The head of a glue dispenser leans back by up to 20°, and this piece is what it leans on. The datum is the tilt axis, which runs left to right, where it crosses the head's centre plane.

On the right is a fixed plate with its near face at 44. An M6 pivot screw comes through it on the axis, and an M5 lock screw comes through a curved slot 16 above the axis.

In front is the head's back plate, with its seat 10 ahead of the axis. It is held by four M4 screws at ±12, 2 below and 16 above the axis, and located by two 3 mm dowels on the centre, 5 below and 19 above.

Behind is an upright column, wide enough to face the block, whose front can come as near as 17 behind the axis.

The head weighs 20 N. If it catches while rising, 210 N act along a line 68 ahead of the axis. The lean is set by hand and locked. 200 a year.

A solid block covers the offset between plate and head with the fewest set-ups, so this is milled from 6061-T6 and anodised. It is 64 long, from 20 left of the centre plane to the fixed plate at 44, 19 deep and 34 high. Its back is 9 behind the axis and its top 24 above. At 20° that corner reaches 9 cos 20° + 24 sin 20° = 16.7 back and clears the column by 0.3, so the block can't be made deeper there.

The right-hand end is a plain face that turns on the fixed plate. Its M6 and M5 threads are 14 deep. A caught head twists it with 210 × 0.068 = 14.3 N m. At the lock screw's 16 mm radius that is 890 N once friction gives way, and the long thread spreads it in the aluminium.

The front face takes four M4 threads, 10 deep, and two dowel holes reamed to 2.98, so that the dowels stay here when the back plate comes off. The end threads stop well short of the front ones, although they cross the same depth.

The model, in CadQuery:

```python
"""Knuckle."""

import cadquery as cq

PITCH = {3: 0.5, 4: 0.7, 5: 0.8, 6: 1}  # ISO 261 coarse threads
DRILL_POINT = 0.3  # height of a 118 degree point, in diameters
DOWEL_IN = 5
DOWEL_DRILL = 2.8
DOWEL_SEAT = 2.98
DOWEL_LEAD = 0.3
DOVE_H = 6
SIDE_X = -80
HEAD_X = -118
LOCK_R = 16
KNUCKLE_X, KNUCKLE_Y, KNUCKLE_Z = (-20, SIDE_X + DOVE_H - HEAD_X), (-10, 9), (-10, 24)
KNUCKLE_HOLES, KNUCKLE_DOWELS = [(x, z) for x in (-12, 12) for z in (-2, 16)], [(0, -5), (0, 19)]


def block(xs, ys, zs):
    """A box between two values on each axis."""
    return (
        cq.Workplane("XY")
        .box(xs[1] - xs[0], ys[1] - ys[0], zs[1] - zs[0], centered=False)
        .translate((xs[0], ys[0], zs[0]))
    )


def drilled(mouth, d, depth):
    """A blind hole that ends in the drill's point, below a mouth of (radius, z) points."""
    points = [(0, 0), *mouth, (d / 2, mouth[-1][1]), (d / 2, -depth), (0, -depth - d * DRILL_POINT)]
    return cq.Workplane("XZ").polyline(points).close().revolve(360, (0, 0), (0, 1)).val()


def tapped(d, depth):
    """A blind thread, drilled three pitches deeper."""
    return drilled([(d / 2, 0), (d / 2, -depth)], d - PITCH[d], depth + 3 * PITCH[d])


def dowel_hole(d, depth=DOWEL_IN):
    """Reamed blind, with room under the dowel."""
    mouth = [(d / 2 + DOWEL_LEAD, 0), (d / 2, -DOWEL_LEAD), (d / 2, -depth - 1)]
    return drilled(mouth, DOWEL_DRILL, depth + 2)


def holes(plane, points, tool):
    return plane.pushPoints(points).eachpoint(lambda loc: tool.moved(loc), True)


right = cq.Workplane("YZ", origin=(KNUCKLE_X[1], 0, 0))
front = cq.Workplane("XZ", origin=(0, KNUCKLE_Y[0], 0))

knuckle = block(KNUCKLE_X, KNUCKLE_Y, KNUCKLE_Z)
for z, d in ((0, 6), (LOCK_R, 5)):
    knuckle = knuckle.cut(holes(right, [(0, z)], tapped(d, 14)))
knuckle = knuckle.cut(holes(front, KNUCKLE_HOLES, tapped(4, 10)))
knuckle = knuckle.cut(holes(front, KNUCKLE_DOWELS, dowel_hole(DOWEL_SEAT)))

result = knuckle
```
